Stacks of boards weighing 2,000 kg run over four parallel chain tracks beside a machine's corner post, and the nearest track has to be propped sideways against that post. Take the post's inner face as datum. The track's side is an upright steel plate, 6 mm thick, parallel to that face and 260 mm from it, and it spans 12 to 128 mm above the floor. The post is steel box tube 90 mm square and stands squarely opposite. When a stack slides over against its guide, the track sees up to 1.5 kN sideways, either way; the hall is damp and dusty, and we need 60 a year.

The prop must push and pull 1.5 kN across a fixed gap of 260 mm. I use S235 box tube, 60 x 60 x 4, sawn square and welded at both ends. The stress is trivial: 1,500 N on about 870 mm2 is 1.7 MPa. The ends set the size instead. On a plate 116 mm high a 60 tube leaves 56 mm in all for the fillet welds above and below, and on the 90 post it leaves 15 mm each side.

A flat bar would carry the force too, but a tube also stops the plate from twisting. Both ends are closed by the welds, so a 5 mm hole at mid-length in the lower wall lets the hot air out during welding and any water out later.

The part in FreeCAD (millimetres):

```python
"""Track brace.

Drawn on end: z = 0 is the post's inner face and z = 260 the track's plate; once fitted, the wall at -y is the lower one.
"""

import FreeCAD as App
import Part
from FreeCAD import Vector

PY = Vector(0, 1, 0)
DEPTH = 1400
CY = DEPTH / 2
POST = 90
TUBE = 60
TRACK_YS = [CY + k * 220 for k in (-1.5, -0.5, 0.5, 1.5)]
TRACK_T = 6
TRACK_GAP = 28
TRACK_HALF = TRACK_GAP / 2 + TRACK_T
BRACE_L = TRACK_YS[0] - TRACK_HALF - POST


def rounded_bar(w, h, r, length):
    bar = Part.makeBox(w, h, length, Vector(-w / 2, -h / 2, 0))
    corners = [e for e in bar.Edges if abs(e.CenterOfMass.z - length / 2) < 0.01]
    return bar.makeFillet(r, corners)


def box_section(w, h, wall, length):
    outer = rounded_bar(w, h, 1.5 * wall, length)
    inner = rounded_bar(w - 2 * wall, h - 2 * wall, 0.5 * wall, length)
    return outer.cut(inner)


length = BRACE_L
size = (TUBE, TUBE, 4)

w, h, wall = size
p = box_section(w, h, wall, length)
hole = Part.makeCylinder(5 / 2, wall + 1, Vector(0, -h / 2, min(length / 2, 150)), PY)

result = p.cut(hole)
Part.show(result)
```
